Background: at the turning seams of a robot arm a thin split plastic ring covers the gap between two links. It needs something round it that holds it closed and pressed down.
- The ring is Ø88 outside and 9.7 mm wide. Its last 1.7 mm slide on the moving link and must be pressed down too.
- 0.3 mm beyond that edge the moving link steps up to Ø90. Don't rub on the step.
- Pressure must be even all round and light, as it brakes the joint.
- People touch this place, so no clips, screws or hard edges.
- It is stretched over the links by hand and has to come off for service.
- Oily hands and splashes, 0 to 50 °C. Two in each arm, 6,000 a year.

A plain elastic band presses evenly and has nothing to catch on. I cut it from NBR tube, which stands oil and needs no mould of its own.

The free bore is 86.1 mm, so the Ø88 seat stretches it by 2.2%. With a modulus near 4 MPa and a 1.8 mm wall, that presses with 4 x 0.022 x 1.8 / 44 = 0.004 MPa. It is enough to keep the ring down, and the drag on the joint stays around 0.01 Nm.

The band is 8.7 mm wide. Flush with the ring's sliding edge, it covers the full 1.7 mm there, keeps 0.3 mm off the moving step and leaves 1 mm of ring bare on the other side. Its wall stands 0.8 mm above the Ø90 links, so fingers can grip it to roll it off.

CAD program (CadQuery, mm):

```python
"""Large seam band."""

import cadquery as cq

BAND_WALL, SLIDE_WALL = 1, 0.5
SEAM_GAP, BAND_PROUD, BAND_STRETCH = 0.3, 0.8, 0.022

dia = 90
band = 9

skirt_dia = dia - 2 * (BAND_WALL + SLIDE_WALL)
seat = skirt_dia + 2 * SLIDE_WALL
width = band - SEAM_GAP

bore = round(seat / (1 + BAND_STRETCH), 1)

result = (
    cq.Workplane("XY")
    .circle((bore + dia + 2 * BAND_PROUD - seat) / 2)
    .circle(bore / 2)
    .extrude(width)
)
```
